- Closes the front of a glazing robot's hollow mast and ties its two cheek plates together.
- The cheeks' inner faces are 126 mm apart. Their straight front edges are 372 mm long. Measure from the lower end, on the centre line.
- Two 20 mm hoses and two 5 mm leads leave the mast 80 mm up. A bought edge-trim frame for a 64 × 94 opening, the 94 across, protects them.
- A signal lamp stands at 170 mm on a foot 36 long and 64 wide, with two M6 screws 40 apart across the mast. Its leads, 5 and 4 mm thick, enter just below the foot.
- Sideways bending goes down the cheeks. About 0.5 kN of side force is left for this part when the machine leans.
- Outdoors, wet and gritty. 60 a year.

This is a flat web, so I laser-cut it from 8 mm S355, which welds to the cheeks without fuss. It is 126 wide to fill the gap and 362 long, 10 short of the cheeks' edge.

The hose window takes most of the width. It leaves a strip 16 mm wide on each side, which bends over the window's 64 mm: 250 N × 32 mm over 341 mm³ is only 23 MPa, so no stiffener is needed. Its corners have a radius of 17 to suit the trim.

The lamp's two holes are tapped M6 straight into the plate, because nobody can hold a nut inside the closed mast. A 14.5 hole at 135 mm passes both leads. On bare laser-cut edges the leads can chafe through, so the hole has a 1 mm chamfer on both faces, countersunk after the laser, and the two leads pass it in a rubber sleeve of 10 mm bore and 12 mm outside. Side by side they take 9 mm of that bore. The sleeve is 30 mm long, so it stands out 11 mm on each side of the plate, and it is tied to the leads at its outer end, because nobody can reach the inner one. The chamfer's rim is 16.5 across. It clears the lamp's foot by about 9 mm and the window by about 15, so neither the foot nor the trim covers it.

CAD program (build123d, mm):

```python
"""Mast front."""

from functools import cache
from math import dist
from build123d import *

MEDIUM = 8
MAST_IN = 63
MAST_FRONT = [(-1300, 745), (-1392, 1105)]
FRONT_WAY = (64, 94, 17)
FRONT_WAY_AT = 80
TOP = Plane.XY
CUT = Mode.SUBTRACT


def both(v):
    return (-v, v)


def rect(u0, u1, v0, v1, r=0):
    return [(u0, v0, r), (u1, v0, r), (u1, v1, r), (u0, v1, r)]


def centred(w, h, r=0, at=(0, 0)):
    return rect(at[0] - w / 2, at[0] + w / 2, at[1] - h / 2, at[1] + h / 2, r)


def profile(plane, corners):
    """A closed outline on a plane; a corner is (u, v) or (u, v, radius)."""
    with BuildSketch(plane) as sketch:
        Polygon(*[c[:2] for c in corners], align=None)
        for u, v, r in (c for c in corners if c[2:] and c[2]):
            fillet(sketch.vertices().sort_by_distance((u, v, 0))[0], r)
    return sketch.sketch


def circles(plane, d, spots):
    with BuildSketch(plane) as sketch:
        with Locations(*spots):
            Circle(d / 2)
    return sketch.sketch


def plate(plane, t, corners, mode=Mode.ADD):
    extrude(profile(plane, corners), amount=t / 2, both=True, mode=mode)


def window(plane, corners):
    plate(plane, 4000, corners, CUT)


def holes(plane, d, *spots):
    extrude(circles(plane, d, spots or [(0, 0)]), amount=2000, both=True, mode=CUT)


@cache
def make_mast_front():
    # Web between the cheeks, with the signal lamp's screws
    with BuildPart() as part:
        plate(TOP.offset(-MEDIUM / 2), MEDIUM, rect(0, dist(*MAST_FRONT) - 10, -MAST_IN, MAST_IN))
        holes(TOP, 6, *[(170, y) for y in both(20)])
        holes(TOP, 14.5, (135, 0))
        # The lamp's leads pass here in a rubber sleeve; both edges of this hole, the widest so far, are chamfered
        chamfer(part.edges().filter_by(GeomType.CIRCLE).sort_by(SortBy.RADIUS)[-2:], 1)
        window(TOP, centred(*FRONT_WAY, (FRONT_WAY_AT, 0)))
    return part.part


result = make_mast_front()
```
